This is the finned block that passes heat from server exhaust to water tubes. Nine are stacked in each cooling door, so we need 18,000 a year.

Measure x from the room-side tube row toward the rack, and z from the bottom of the block's own space. Copper tubes of 9.52 mm are pushed through and then expanded to 9.8 mm. Rows stand at x = 0, 20, 40 and 60. In the first and third, tubes are at z = 45, 105 and 165; in the second and fourth, at 15, 75 and 135. Two of these places have no tube in the lowest block (x = 0, z = 45 and x = 20, z = 15), and two in the topmost (x = 40, z = 165 and x = 60, z = 135).

The space is 180 mm high, 470 mm long between the end sheets, and runs from x = -21 to 73.5. Each block passes 378 m³/h of dusty air and should take up to 2.2 kW. The whole door may cost the fans 20 Pa. The fins get brushed or vacuumed clean. No water touches them.

Plain aluminium suits a dry fin: it conducts well, is light and forms easily. The plates are 0.2 mm 1050-H14 from a fin press, whose tooling is well used at 18,000 packs of 223 plates.

Each plate is 92 x 179.5 mm, which fills the depth and leaves 0.5 mm to the next pack. Its twelve holes are 9.8 mm: a 9.52 mm tube slides in with 0.14 mm a side, and expansion then closes it onto the metal.

Every hole has a drawn collar. The collars widen the contact with the tube and also space the plates, at 2.1 mm pitch, so no separate spacers are needed. The stack is 466.4 mm long as modelled, without the last plate's collars. With them it is 468.3 mm, and still fits between the sheets.

The pitch is a compromise. It gives 7 m² of surface per pack, with 1.9 mm gaps that pass air and can be cleaned. Heat and air loss are still to be tested.

The model, in CadQuery:

```python
"""Fin pack. Here x starts 10 mm to the room side of the first tube row, y is the brief's z, and z runs along the tubes."""

import cadquery as cq

TUBE_PITCH = 60
ROW_PITCH = 20
ROWS = 4
COIL_X = 35
FIN, FIN_PITCH, FINS, FIN_HOLE = 0.2, 2.1, 223, 9.8
PACK_H = 180
PACK_GAP = 0.5
PACK_L = (FINS - 1) * FIN_PITCH + FIN
ROW_X = [COIL_X + ROW_PITCH * (row + 0.5) for row in range(ROWS)]
FIN_OUTLINE = (-9, PACK_GAP / 2, ROWS * ROW_PITCH + 3, PACK_H - PACK_GAP / 2)
FIN_HOLES = [(x - COIL_X, z + TUBE_PITCH * (0.25 if row % 2 else 0.75)) for row, x in enumerate(ROW_X) for z in range(0, PACK_H, TUBE_PITCH)]


def rectangle(workplane, x0, y0, x1, y1):
    return workplane.moveTo((x0 + x1) / 2, (y0 + y1) / 2).rect(x1 - x0, y1 - y0)


air_gap = (
    rectangle(cq.Workplane("XY").workplane(offset=FIN), *FIN_OUTLINE)
    .pushPoints(FIN_HOLES)
    .circle(FIN_HOLE / 2 + FIN)  # the collars set the pitch
    .extrude(FIN_PITCH - FIN)
)
air_gaps = cq.Compound.makeCompound(
    [air_gap.val().moved(cq.Location((0, 0, i * FIN_PITCH))) for i in range(FINS - 1)]
)

piece = (
    rectangle(cq.Workplane("XY"), *FIN_OUTLINE)
    .pushPoints(FIN_HOLES)
    .circle(FIN_HOLE / 2)
    .extrude(PACK_L)
    .cut(cq.Workplane(obj=air_gaps), clean=False)
)

result = piece
```
